This part is the front of a roughness probe. It carries the skid's leg and shields a moving arm. Datum: its front end on the axis of the 10 mm body; x runs back, z up.

- Bolts to a frame face at x = 25 with two M1.6 countersunk screws at y = ±2.25, z = 1.4. The body's sleeve, 10 mm outside and 9 inside, closes against the same plane.
- Holds a leg 2.8 mm long and 2.75 wide, front face at x = 0, top at z = -1.8.
- Clears an arm tube 1.5 mm across, axis at z = -3.1, from x = 5.3 back; its front end rises 0.42 mm.
- Stops the arm's holder, 2 mm square, at x = 3.3 to 5.3, top at z = -2.25, after a 0.45 mm rise.
- Goes on from above, over the finished arm.
- Front 20 mm stays below z = 1; nothing lies below the body.
- Carries 0.4 N upward at the leg.
- 1,000 a year.

The arm is already in place when this part arrives, so it has to be open underneath. I make it a 4.5 mm round, set low so that its underside runs flush with the body, with a trough 2.2 mm wide along its whole length. That leaves 0.35 mm on each side of the tube.

At the front the trough widens to a slot 2.8 mm wide and 6 mm long, which takes the leg and gives the holder 0.4 mm a side. One roof at z = -1.8 locates the leg and stops the holder; the tube still has 0.13 mm above it then.

A 2 mm flange takes the 90 degree countersinks, and a 1 mm fillet joins it to the round. The load gives 8.2 N·mm at the root, about 3 MPa counting the flanks alone. Stainless 303 turns well and needs no plating. The round is turned off-centre from 10 mm bar, then the slot and trough are milled.

The model, in build123d:

```python
"""Nose. Guard and flange in one piece; the nose's underside runs flush with the body."""

from build123d import *

NOSE_L = 23
BODY_D = 10
NOSE_D = 4.5
HEAD_H, REACH = 14.2, 10
SKID_Z = -BODY_D / 2 - REACH
NOSE_Z = SKID_Z + HEAD_H - NOSE_D / 2
FLANGE_T, ROOT_R, NOSE_CHAMFER = 2, 1, 0.3
RIM_CHAMFER, RIM_ARC, RIM_RUNOUT = 0.4, 250, 1.5
SLOT_L, SLOT_W, SLOT_R, SLOT_ROOF = 6, 2.8, 0.8, -1.8
TROUGH_W = 2.2  # the slot runs on along the underside, so that the nose goes on over the finished arm
SCREW_PITCH = 4.5
SCREW_Z = 1.4
SINK_D = 3.6
SCREW_CLEAR = 1.8
SCREW_YS = (-SCREW_PITCH / 2, SCREW_PITCH / 2)
FRAME_X = NOSE_L + FLANGE_T
UP = (Align.CENTER, Align.CENTER, Align.MIN)

with BuildPart() as nose:
    with BuildSketch(Plane.XY.offset(NOSE_Z)) as half:
        Polygon((0, 0), (FRAME_X, 0), (FRAME_X, BODY_D), (NOSE_L, BODY_D),
                (NOSE_L, NOSE_D / 2), (0, NOSE_D / 2), align=None)
        fillet(half.vertices().sort_by_distance((NOSE_L, NOSE_D / 2))[0], ROOT_R)
        chamfer(half.vertices().sort_by_distance((0, NOSE_D / 2))[0], NOSE_CHAMFER)
    revolve(axis=Axis((0, 0, NOSE_Z), (1, 0, 0)))
    with BuildSketch(Plane.YZ):
        Circle(BODY_D / 2)
    extrude(amount=FRAME_X, mode=Mode.INTERSECT)
    # the rim's chamfer runs out on each side of the nose
    runout_r = BODY_D / 2 - RIM_CHAMFER + RIM_RUNOUT
    with BuildSketch(Plane.XZ.rotated((-RIM_ARC / 2, 0, 0))):
        Polygon((NOSE_L, runout_r - RIM_RUNOUT), (NOSE_L + RIM_RUNOUT, runout_r), (NOSE_L, runout_r), align=None)
    revolve(axis=Axis.X, revolution_arc=RIM_ARC, mode=Mode.SUBTRACT)
    with Locations(Plane.YZ.offset(NOSE_L)):
        with PolarLocations(runout_r, 2, 90 - RIM_ARC / 2, RIM_ARC, endpoint=True):
            Cone(RIM_RUNOUT, 0, RIM_RUNOUT, align=UP, mode=Mode.SUBTRACT)
        with Locations([(y, SCREW_Z) for y in SCREW_YS]):
            Cone(SINK_D / 2, 0, SINK_D / 2, align=UP, mode=Mode.SUBTRACT)
            Cylinder(SCREW_CLEAR / 2, FLANGE_T, align=UP, mode=Mode.SUBTRACT)
    with BuildSketch(Plane.XY.offset(SLOT_ROOF)):
        RectangleRounded(2 * SLOT_L, SLOT_W, SLOT_R)
        Rectangle(2 * FRAME_X, TROUGH_W)
    extrude(amount=-NOSE_D, mode=Mode.SUBTRACT)

result = nose.part
```
